- The pin passes a clamp's 4.4 kN into an aluminium heat sink, lets the clamp rock by 1.5° each way, and centres a disc thyristor on the sink's other side.
- Datum: the sink's outer face, on the clamp's axis.
- Sink: 9 mm thick, with a 3.5 mm through hole. Bearing pressure on it at most 150 MPa.
- Disc: lies against the far side, with a centre hole 3.6 across and 2 deep.
- Plunger above: greased conical seat of 120°, its apex 3.2 above the sink. The plunger's underside is 1 mm above the sink.
- Assembled once, then static apart from small rocking as the nuts are tightened.
- 3,000 a year.

All features are round on one axis, so the pin is turned. It is 42CrMo4, hardened, because the ball touches its cone along a thin circle.

A 6 mm ball radius meets the 120° cone on a circle 6 mm across. The line load is 4,400 / cos 30° / 18.8 = 270 N/mm, and the contact pressure about 1,270 MPa, which steel at 40 HRC bears.

The head is 10 mm across. Less the hole, it presses on 69 mm² of aluminium, or 64 MPa, well under the 150 allowed. Its rim is 0.7 mm high, so the plunger has 0.3 mm to spare; rocking by 1.5° uses 0.13 of it.

The shank is 3.4 mm across and 10.5 long. It fills the 3.5 hole with room for retaining compound and stands 1.5 mm into the disc's centre hole, clear of its bottom. A 0.3 mm chamfer helps it in.

The model, in CadQuery:

```python
"""Pivot pin. Its ball head carries the plunger; its shank goes through the lower sink and centres the disc"""

import cadquery as cq

SEAT_H = 7
BAY_H = 16
PIN_D = 3.5
PIN_PROUD = 1.5
PIVOT_D, PIVOT_L, PIVOT_CHAMFER = PIN_D - 0.1, BAY_H - SEAT_H + PIN_PROUD, 0.3
PIVOT_HEAD_D, PIVOT_RIM, PIVOT_H, PIVOT_R = 10, 0.7, 2.3, 6

ball = cq.Workplane("XY", origin=(0, 0, PIVOT_H - PIVOT_R)).sphere(PIVOT_R)
cap = (
    cq.Workplane("XY", origin=(0, 0, PIVOT_RIM))
    .circle(PIVOT_HEAD_D / 2)
    .extrude(PIVOT_R)
    .intersect(ball)
)
rim = cq.Workplane("XY").circle(PIVOT_HEAD_D / 2).extrude(PIVOT_RIM)
shank = (
    cq.Workplane("XY")
    .circle(PIVOT_D / 2)
    .extrude(-PIVOT_L)
    .faces("<Z")
    .edges()
    .chamfer(PIVOT_CHAMFER)
)

result = rim.union(cap).union(shank)
```
